This removable housing holds a controller's board stack against a steel wall and screens it. Datum, in mm: x left from the wall's outer face, y rearward from the hood's front plate, z up from the shelf.

- Stack, 0.25 kg, 10 g shock: boards within y 9.5–103.5, z 29–199, reaching to x 9 from the wall; M3 standoffs end at x 49.8, y 14.5/98.5, z 34/194, lower rear z 38; screwed from outside.
- Loom plugs enter from the left, y 25–88, z 27–50 and 178–201. A switch and a programming plug are reached from the rear, x 10–32, z 110–170; a trimmer from the front.
- Wall, 1.2 thick: slots 24 × 8 at y 19/94, z 21.5; M4 threads y 118, z 56/189. Top, z 207.8: M4 threads x −9, y 28/85, in roof notches 17 wide to x −15.5.
- Keep above x 10, y 131 clear for a screwdriver.
- Cable Ø6.8 tied outside at y 70, z 165, and behind at x 26, z 78.
- Earthed; 1,500 yearly.

The wall already closes one side, so the tray needs only a side, two flanges and a rear wall. The front stays open for the trimmer. It is 1.2 mm galvanised steel, turret punched and folded, bare so that its screws earth it.

Two 70 × 30 mm windows admit the loom plugs, and a third, upright in the rear wall, reaches the switch and the programming plug. Their corners have a 1.5 mm radius.

Two 22 mm hooks on the lower flange pass through the wall's slots and turn down behind it with 0.3 mm play. They stop the bottom swinging out but don't carry the weight, as the flange runs 1.5 mm above the slots' lower edges. Two 16 × 15 mm ears on top rest on the wall's top and carry it. Two more fold back along the wall from the rear. All four have 5 mm holes for M4 screws, which allows for folding errors.

Lanced bridges, 4 mm wide and 3.6 high, take the cable ties without extra parts.

The model, in build123d:

```python
"""Tray.

The solid's x runs right from the tray's outer side, so the outer face of the wall (the hood's left wall) is at x = 51.
Its y is the brief's, and its z = 0 is the tray's mid-height, 114 above the shelf.
TRAY_X, ROOF_LAP_X and REAR_TIE_X are measured to the right from the hood's middle, 75 from that face.
"""

from build123d import *

T, BEND_R = 1.2, 1.2
BEND = T + BEND_R
RELIEF = 0.6
M3_CLEAR = 3.4
M4_CLEAR = 5
BRIDGE_L = 20
BRIDGE_W = 4
BRIDGE_H = 3.6
WIDTH = 150
HEIGHT = 209
WALL_X = WIDTH / 2
ROOF_LAP_X = -66
GROMMET_Z = 78
TRAY_W, TRAY_H, TRAY_Y0, TRAY_Y1 = 51, 190, 3, 110
TRAY_X, TRAY_Z = -WALL_X - TRAY_W, HEIGHT - TRAY_H / 2
WINDOW_L, WINDOW_H, WINDOW_R, WINDOW_PITCH = 70, 30, 1.5, 151
WINDOW_Y = (TRAY_Y0 + TRAY_Y1) / 2
TRAY_GAP = 0.5
HOOK_L, HOOK_H, HOOK_PLAY, HOOKS_Y = 22, 6, 0.3, (19, 94)
EAR_W, EAR_L, TOP_EARS_Y, REAR_EARS_Z, REAR_SCREW_Y = 16, 15, (28, 85), (56, 189), 118
SERVICE_X, SERVICE_Z = 30, 140  # a rear window for the model switch and the programming plug
SIDE_TIE, REAR_TIE_X = (70, 165), -101
INTERFACE_Y = WINDOW_Y
STANDOFFS = [(INTERFACE_Y + y, TRAY_Z + z) for y, z in ((-42, -80), (-42, 80), (42, -76), (42, 80))]
STANDING = (Align.CENTER, Align.CENTER, Align.MIN)


def facing_right(x, y, z):
    return Plane((x, y, z), x_dir=(0, 1, 0), z_dir=(1, 0, 0)).location


def facing_left(x, y, z):
    return Plane((x, y, z), x_dir=(0, -1, 0), z_dir=(-1, 0, 0)).location


def facing_rear(x, y, z):
    return Plane((x, y, z), x_dir=(-1, 0, 0), z_dir=(0, 1, 0)).location


def facing_down(x, y, z):
    return Plane((x, y, z), x_dir=(1, 0, 0), z_dir=(0, 0, -1)).location


def folded(*corners):
    """The section of a sheet whose middle line runs through the corners."""
    with BuildSketch() as section:
        with BuildLine():
            FilletPolyline(*corners, radius=BEND_R + T / 2)
        trace(line_width=T)
    return section.sketch


def bridge():
    """A strap lanced up from a sheet whose face is z = 0."""
    end, top = BRIDGE_L / 2, BRIDGE_L / 2 - BRIDGE_H
    ridge = [(end, 0), (top, BRIDGE_H), (-top, BRIDGE_H), (-end, 0)]
    with BuildPart() as strap:
        with BuildSketch(Plane.XZ):
            Polygon(*ridge, *[(x, z - T) for x, z in reversed(ridge)], align=None)
        extrude(amount=BRIDGE_W / 2, both=True)
    return strap.part


flange, rear, shoulder = (TRAY_H - T) / 2, TRAY_Y1 - T / 2, BEND + RELIEF
ear, hook = TRAY_W - T / 2, TRAY_W + T + HOOK_PLAY + T / 2
with BuildPart() as tray:
    with BuildSketch(Plane.XZ.offset(-TRAY_Y0)):  # side and flange
        add(folded((T / 2, 0), (T / 2, flange), (TRAY_W, flange)))
    extrude(amount=TRAY_Y1 - BEND - TRAY_Y0, dir=(0, 1, 0))
    with BuildSketch():  # rear wall
        add(folded((T / 2, WINDOW_Y), (T / 2, rear), (TRAY_W - BEND, rear)))
    extrude(amount=TRAY_H / 2 - BEND, dir=(0, 0, 1))
    with Locations((shoulder, TRAY_Y1 - T, 0)):
        Box(TRAY_W - BEND - shoulder, T, TRAY_H / 2 - T - TRAY_GAP, align=Align.MIN)
    with BuildSketch(Plane.YZ):
        with Locations((WINDOW_Y, WINDOW_PITCH / 2)):
            RectangleRounded(WINDOW_L, WINDOW_H, WINDOW_R)
    extrude(amount=T, mode=Mode.SUBTRACT)
    mirror(about=Plane.XY)
    with BuildSketch(*[Plane.XZ.offset(-y) for y in HOOKS_Y]):  # hooks through the left wall
        add(folded((TRAY_W - BEND, -flange), (hook, -flange), (hook, T / 2 - flange - HOOK_H)))
    extrude(amount=HOOK_L / 2, both=True)
    with BuildSketch(*[Plane.XY.offset(z - TRAY_Z) for z in REAR_EARS_Z]):  # ears against the left wall
        add(folded((TRAY_W / 2, rear), (ear, rear), (ear, TRAY_Y1 + EAR_L)))
    extrude(amount=EAR_W / 2, both=True)
    with Locations(*[(TRAY_W + EAR_L / 2, y, flange) for y in TOP_EARS_Y]):  # ears on top of it
        Box(EAR_L, EAR_W, T)
    with Locations(*[facing_down(ROOF_LAP_X - TRAY_X, y, TRAY_H / 2) for y in TOP_EARS_Y],
                   *[facing_left(TRAY_W, REAR_SCREW_Y, z - TRAY_Z) for z in REAR_EARS_Z]):
        Cylinder(M4_CLEAR / 2, T, align=STANDING, mode=Mode.SUBTRACT)
    with BuildSketch(Plane.XZ.offset(-TRAY_Y1)):
        with Locations((SERVICE_X, SERVICE_Z - TRAY_Z)):
            RectangleRounded(WINDOW_H, WINDOW_L, WINDOW_R)
    extrude(amount=T, mode=Mode.SUBTRACT)
    with Locations(*[facing_right(0, y, z - TRAY_Z) for y, z in STANDOFFS]):
        Cylinder(M3_CLEAR / 2, T, align=STANDING, mode=Mode.SUBTRACT)
    with Locations(facing_left(0, SIDE_TIE[0], SIDE_TIE[1] - TRAY_Z), facing_rear(REAR_TIE_X - TRAY_X, TRAY_Y1, GROMMET_Z - TRAY_Z)):
        Box(BRIDGE_L, BRIDGE_W, 2 * T, mode=Mode.SUBTRACT)
        add(bridge())

result = tray.part
```
